In a servo motor's stator, coils of the same phase stand three teeth apart and must be joined in series, nine joints a motor and 54,000 a year. Seen along the motor's axis, each joint runs from a stripped 0.5 mm wire end at radius 20 and 9° to another at radius 26 and 81°; both wires stand upright and are soldered. All nine joints lie in one plane, repeated every 30°, in shallow nests of a plastic ring that is potted afterwards, and they carry 2.54 A continuously and 13 A briefly.

Nine wires routed by hand would cross each other. A flat link that moves outward as it goes round can lie beside its neighbours in one layer, so this is an arc from radius 20 to radius 26. At 30° pitch neighbouring arcs lie about 2.5 mm apart. With a width of 1.1 and eyes of 1.9, some 0.9 mm stays between one link's eye and the next link, to be filled by the nests' walls and the potting.

Copper 0.46 thick gives 1.1 × 0.46 = 0.51 mm², over twice the section of the wire, so the link runs cooler than the coil. Beside the holes the two webs together still have 0.46 mm².

The holes are 0.9, which leaves 0.2 round the wire for solder and for scatter in its position. Piercing and blanking from strip suits 54,000 a year, and tinning makes the soldering quick.

The part in FreeCAD (millimetres):

```python
"""Coil link."""

import math

import FreeCAD as App
import Part
from FreeCAD import Vector

TEETH = 12
PITCH = 360 / TEETH
TAIL_ANGLE = 9
TAIL_IN_R = 20
TAIL_OUT_R = 26
LINK_T = 0.46
LINK_W = 1.1
LINK_EYE_D = 1.9
LINK_HOLE_D = 0.9


def polar(radius, degrees):
    return Vector(radius * math.cos(math.radians(degrees)), radius * math.sin(math.radians(degrees)), 0)


TAILS = [polar(TAIL_IN_R, TAIL_ANGLE), polar(TAIL_OUT_R, -TAIL_ANGLE)]
LINK_EYES = [TAILS[0], polar(TAIL_OUT_R, 3 * PITCH - TAIL_ANGLE)]
LINK_PATH = [LINK_EYES[0], polar((TAIL_IN_R + TAIL_OUT_R) / 2, 1.5 * PITCH), LINK_EYES[1]]


def link_outline(path, eyes):
    circle = Part.Arc(*path).toShape().Curve
    center, radius = circle.Center, circle.Radius
    eye_r = LINK_EYE_D / 2
    start, end = [math.degrees(math.atan2(eye.y - center.y, eye.x - center.x)) for eye in eyes]

    # each side of the band runs from eye to eye
    sides = []
    for side_r in (radius - LINK_W / 2, radius + LINK_W / 2):
        inset = math.degrees(math.acos((radius**2 + side_r**2 - eye_r**2) / (2 * radius * side_r)))
        angles = (start + inset, (start + end) / 2, end - inset)
        sides.append([center + polar(side_r, angle) for angle in angles])
    inner, outer = sides

    arcs = [
        Part.Arc(*outer),
        Part.Arc(outer[2], eyes[1] + polar(eye_r, end + 90), inner[2]),
        Part.Arc(inner[2], inner[1], inner[0]),
        Part.Arc(inner[0], eyes[0] + polar(eye_r, start - 90), outer[0]),
    ]
    return Part.Face(Part.Wire([a.toShape() for a in arcs]))


def flat_link(path, eyes):
    link = link_outline(path, eyes).extrude(Vector(0, 0, LINK_T))
    for eye in eyes:
        link = link.cut(Part.makeCylinder(LINK_HOLE_D / 2, LINK_T + 2, eye - Vector(0, 0, 1)))
    return link


def make_coil_link():
    """From the inner tail of one coil to the outer tail of the next of its phase, three teeth on."""
    return flat_link(LINK_PATH, LINK_EYES)


result = make_coil_link()
Part.show(result)
```
